On the front of a three-jaw gripper, a cover shields the greased cam chamber from falling chips and dirt. It lies in a round recess, 52 mm across and 2 mm deep, and three M4 countersunk screws, whose 8 mm heads have a straight rim 0.3 mm high, hold it on a 40 mm circle at 0°, 120° and 240°. Jaw necks 14 mm wide rise past it at 60°, 180° and 300°; their inner ends stand at radius 21.3 when closed and move 10 mm outward from there, moving parts beneath come within 0.5 mm of its underside, the users' fingers pass 5 mm above its top, and 600 covers are needed a year.

The cover carries no working load. It is 304 stainless sheet, laser-cut and polished, so no coating can flake into the grease. Sheet of 2 mm fills the recess flush, and nothing may hang below it, where only 0.5 mm is free.

The disc is 51.4 mm across, with 0.3 mm of gap all round. Three notches 14.8 mm wide leave 0.4 mm beside each jaw neck. They end at radius 20, 1.3 mm short of a closed jaw. With the jaws fully open the necks stand outside the cover, and each notch is a hole 14.8 mm wide and 5.7 mm long over the greased cam. The cover alone thus keeps chips out only while the jaws are closed or nearly so, and no fixed sheet can do more, as the closing necks sweep through the notches. Where chips fall on open jaws, the designers of the users' fingers are therefore asked to give each finger a tongue 18 mm wide that reaches 13 mm inward past its neck and runs 1 mm above the cover, between the screw heads. It then overlaps the open notch by 1.6 mm at each side and 1.7 mm at its end; a roof 5 mm up, at the fingers' own height, would let slanting chips in. The cover leaves room for the tongues: with the jaws closed they lie 4.3 mm from the screw heads and 5.4 mm from each other. Fingers without them leave the open notches bare to chips.

Sinking the 8 mm heads flush would take a cone 2.05 mm deep from the 4.5 mm holes, right through the sheet. The countersinks therefore stop at 7.2 mm, and the heads stand 0.7 mm proud, well below the fingers.

CAD program (CadQuery, mm):

```python
"""Cover."""

import cadquery as cq

JAW_ANGLES = (60, 180, 300)
BOLT_ANGLES = (0, 120, 240)  # midway between the jaws
COVER_RECESS_D, NOTCH_W, NOTCH_R = 52, 14.8, 20
COVER_T, COVER_PLAY, NOTCH_CORNER = 2, 0.6, 0.4
COVER_D = COVER_RECESS_D - COVER_PLAY
SCREW_CIRCLE = 40
SCREW_HOLE, SCREW_SINK = 4.5, 7.2

notches = (
    cq.Workplane("XY")
    .polarArray(NOTCH_R + COVER_D / 2, JAW_ANGLES[0], 360, len(JAW_ANGLES))
    .rect(COVER_D, NOTCH_W)
    .extrude(COVER_T)
    .edges("|Z")
    .fillet(NOTCH_CORNER)
)

cover = (
    cq.Workplane("XY")
    .circle(COVER_D / 2)
    .extrude(COVER_T)
    .cut(notches)
    .faces(">Z")
    .workplane(origin=(0, 0, COVER_T))
    .polarArray(SCREW_CIRCLE / 2, BOLT_ANGLES[0], 360, len(BOLT_ANGLES))
    .cskHole(SCREW_HOLE, SCREW_SINK, 90)
)

result = cover
```
